A robot vacuum's dust bin is lifted out by a handle that folds flat under the lid. Datum: the handle's pivot axis at mid-width; x sideways, y forward, z up.

- Pivots: two Ø2 steel pins on the x axis, sticking out of lugs whose outer faces are at x ±83.8, to x ±87.3.
- Folded toward the rear, it rests on the bin's cover, top face z 4.6. The lid's underside is at z 7.5.
- Lid ribs at x ±35 come down to z 5.3, except between y −41 and −4.
- Side room: to x ±95, y ±37, down to z −10.
- It swings up past vertical and is pulled straight up: 3.9 N of full bin plus 8 N of magnets, so 12 N.
- Room for fingers beneath it: 18 mm or more.
- 100,000 a year.

Folded, there are only 2.9 mm between cover and lid, so the cross bar is 2.4 thick and 9 wide. It lies from y −34 to −25, between the lid's ribs.

Upright, the bar stands on edge, and the 9 mm become its depth. With 12 N in the middle of a 171 mm span, the moment is 12 x 171 / 4 = 513 N mm. On 2.4 x 9² / 6 = 32 mm³ that is 16 MPa, comfortable for ABS. The part is injection moulded, in a colour that shows where to grip.

Two side arms, 2.5 thick and 10 high, run outside the bin's lugs with 0.3 mm to spare. Their eyes are 2.2 for the 2 mm pins, with 2.4 mm of material beyond the hole in the direction of pull. Upright, the bar's lower edge is 25 above the pivot, which leaves about 20 mm for fingers above the cover.

The model, in CadQuery:

```python
"""Bin handle. A bail that lies flat on the bin's cover.
Origin on the floor under the robot's middle, z up: the brief's datum, the pivot axis, is at y -35, z 71."""

import cadquery as cq

WALL = 2.5
BIN_WALL = 1.8
DRAFT = 1.0
PIN_D = 2
BIN_TOP = 73.8
HANDLE_X = 84.1
HANDLE_Y = -35
HANDLE_Z = 71
HANDLE_LONG = 34
HANDLE_BAR = 9
HANDLE_THICK = 2.4

SIDES = (1, -1)

top, rear, half = BIN_TOP + BIN_WALL + HANDLE_THICK, HANDLE_Y - HANDLE_LONG, HANDLE_X + WALL
front = HANDLE_Y + 3.5

bar = (
    cq.Workplane("XY", origin=(0, rear + HANDLE_BAR / 2, top))
    .rect(2 * (half - 1), HANDLE_BAR)
    .extrude(-HANDLE_THICK, taper=DRAFT)
)
arms = (
    cq.Workplane("XY", origin=(0, (rear + front) / 2, top))
    .pushPoints([(side * (HANDLE_X + WALL / 2), 0) for side in SIDES])
    .rect(WALL, front - rear)
    .extrude(HANDLE_Z - 3 - top, taper=DRAFT)
)
pin_hole = (
    cq.Workplane("YZ", origin=(-half, HANDLE_Y, HANDLE_Z))
    .circle((PIN_D + 0.2) / 2)
    .extrude(2 * half)
)

result = bar.union(arms).cut(pin_hole)
```
